- Takes up the play between a caliper's slider and its hardened beam, and passes on the clamping force of the lock.
- Datum: y = 0 at the beam's upper edge, z = 0 at its back, x along the beam.
- Slider's wall at y = 1 mm. Room in height: z = −0.2 (floor) to 4.05. Room in length: x = 1 to 61.
- Opposite, the slider bears on the beam's lower edge with two guide pads, at x = 0.6 to 10.6 and 49.4 to 59.
- Two M2 set screws at x = 8 and 54, z = 1.8, with dog points 1 mm across and 0.5 to 0.75 mm long. The dogs must hold the piece lengthwise and never touch the beam.
- Lock screw with a 2.2 mm flat tip at x = 31, z = 1.8.
- Wanted: about 8 N at each set screw, and at most 0.01 mm of play left under it.
- Slides 305 mm on steel, with some coolant. 8,000 a year.

This has to be spring and bearing at once, so it is spring-temper phosphor bronze, blanked flat and then bowed.

The dogs set the thickness. At 0.76 mm even the longest, 0.75 mm, ends inside the strip, and 0.24 mm of the gap is left for adjustment. The strip must never be thinner: at a common rolling tolerance of ±0.03 mm, the longest dog could touch the beam. So it is to be ordered at 0.76 to 0.80 mm, which still leaves 0.20 mm for adjustment. The strip is 51 mm long and reaches 2.5 mm past each screw. Fitted, its bow stands off the beam by just 0.01 mm at the screws; the press forms it deeper, and flattening it gives the force, which needs a trial.

One dog sits in a 1.1 mm round hole and fixes the strip lengthwise. The other has a slot 1.6 mm long, so the spacing of the screws needn't match exactly. At 3.9 mm high, the strip stands on the floor with its holes within 0.05 mm of the screws' height. The middle is left plain for the lock's tip.

The model, in CadQuery:

```python
"""Gib. A bowed leaf that the set screws press all but flat on the beam, so that the slider cannot lift off either pad.

Drawn lying flat, with the origin at mid-length and mid-height on the side toward the beam, and z pointing away from the beam.
Fitted, the origin is at the brief's x = 31, y = 0, z = 1.8; the model's z then points along the brief's y, and its y along the brief's -z.
"""

from math import degrees
import cadquery as cq

GIB_L, GIB_T, GIB_ARC, GIB_HOLE, GIB_SLOT = 51, 0.76, 40, 1.1, 1.6
GIB_W = 3.9  # standing on the undercut's floor, it has its holes at the set screws' height
GIB_SPAN, GIB_BOW = 46, 0.01  # a set screw over each guide pad, and the play left under it
GIB_R = GIB_ARC * (2 * GIB_SPAN - GIB_ARC) / 8 / GIB_BOW

gib = (
    cq.Workplane("YZ")
    .center(0, GIB_T / 2)
    .rect(GIB_W, GIB_T)
    .revolve(degrees(GIB_ARC / 2 / GIB_R), (0, GIB_R - GIB_T / 2), (1, GIB_R - GIB_T / 2))
    .faces("<X")
    .workplane(centerOption="CenterOfMass")
    .rect(GIB_W, GIB_T)
    .extrude((GIB_L - GIB_ARC) / 2)
    .mirror("YZ", union=True)
)
hole = cq.Workplane("XY").center(-GIB_SPAN / 2, 0).circle(GIB_HOLE / 2).extrude(2 * GIB_T)
slot = cq.Workplane("XY").center(GIB_SPAN / 2, 0).slot2D(GIB_SLOT, GIB_HOLE).extrude(2 * GIB_T)

result = gib.cut(hole).cut(slot)
```
